Two identical upright posts form the rear corners of a clear safety guard; that makes 80 a year. With z = 0 at the deck, the top ends at z = 985 under a bought corner connector, which is made for 30 mm square members and takes one M5 screw into the post's end.

A 30 mm low rail meets the front face at z = 15, with an M5 thread in its end. Behind stands a steel hood post, touching the rear face, with M5 threads at z = 185 and 605. Clear panes fix to the two inward faces, at heights that the fitter sets. On one side a screen arm is held at z = 559 and puts about 6 N m on the post. Left and right must be interchangeable. Indoor use, wiped down often.

Panes and the screen arm need adjustable fixings on several faces, so a slotted profile saves most of the drilling. I take stock 30 x 30 extrusion in 6063, with a slot on all four sides, sawn to 985. It fits the connector, and its anodised surface wipes clean.

The core hole is tapped M5, 14 deep, at the top end only. At z = 15 a cross hole takes the low rail's screw. Every hole lies on a centre line, so one post serves left and right. Two more holes, at z = 185 and 605, take the screws into the hood post. In each case the head drops through the slot's lips and sits on the slot's floor, so nothing stands out. The upper tie is 46 mm above the screen arm, which keeps the arm's moment close to a support. The guard's front posts have a further cross hole at z = 45, which takes the sill's screw. No sill meets a rear post, so there the hole would be needless drilling, and I leave it out.

The part in CadQuery (millimetres):

```python
"""Rear guard post, lying along x with its middle at the origin: the deck end is x = -492.5, the top end x = 492.5, and +y is the front.
TOP, DECK and GUARD_TIES_Z are heights above the floor."""

import cadquery as cq

CLEAR = {2: 2.4, 3: 3.4, 4: 4.5, 5: 5.5, 6: 6.6, 8: 9, 10: 11, 12: 13.5, 16: 17.5}
SINK = {3: 6.5, 4: 7.8, 5: 9.5, 6: 11}
TOP = 1830
DECK = 815
GUARD_TIES_Z = (1000, 1420)
PROFILE = 30
CORE = 5.8
CORE_BORE = 4.2
SLOT = [(3.1, 15), (3.1, 12), (8.5, 12), (8.5, 10.2), (4.1, CORE)]
OPEN_TOP = TOP - PROFILE


def profile_section():
    """Corners of a guard profile with a slot in the middle of each face."""
    side = [(PROFILE / 2, PROFILE / 2)] + SLOT + [(-u, v) for u, v in SLOT[::-1]]
    points = []
    for _ in range(4):
        points += side
        side = [(-v, u) for u, v in side]
    return points


POST_SECTION = profile_section()

length = OPEN_TOP - DECK
end_bolt = PROFILE / 2 - length / 2
ties = [z - DECK - length / 2 for z in GUARD_TIES_Z]

# A guard profile along x, with its core bore
post = (
    cq.Workplane("YZ")
    .polyline(POST_SECTION)
    .close()
    .moveTo(0, 0)
    .circle(CORE_BORE / 2)
    .extrude(length / 2, both=True)
)
post = post.copyWorkplane(cq.Workplane("YZ", origin=(length / 2, 0, 0))).pushPoints([(0, 0)]).hole(5, 14)

# Screws whose heads sit on a slot's floor
post = (
    post.copyWorkplane(cq.Workplane("ZX", origin=(0, PROFILE / 2, 0)))
    .pushPoints([(0, x) for x in [end_bolt, *ties]])
    .cboreHole(CLEAR[5], SINK[5], 4, PROFILE)
)
post = (
    post.copyWorkplane(cq.Workplane("XZ", origin=(0, -PROFILE / 2, 0)))
    .pushPoints([(end_bolt, 0)])
    .cboreHole(CLEAR[5], SINK[5], 4, PROFILE)
)

result = post
```
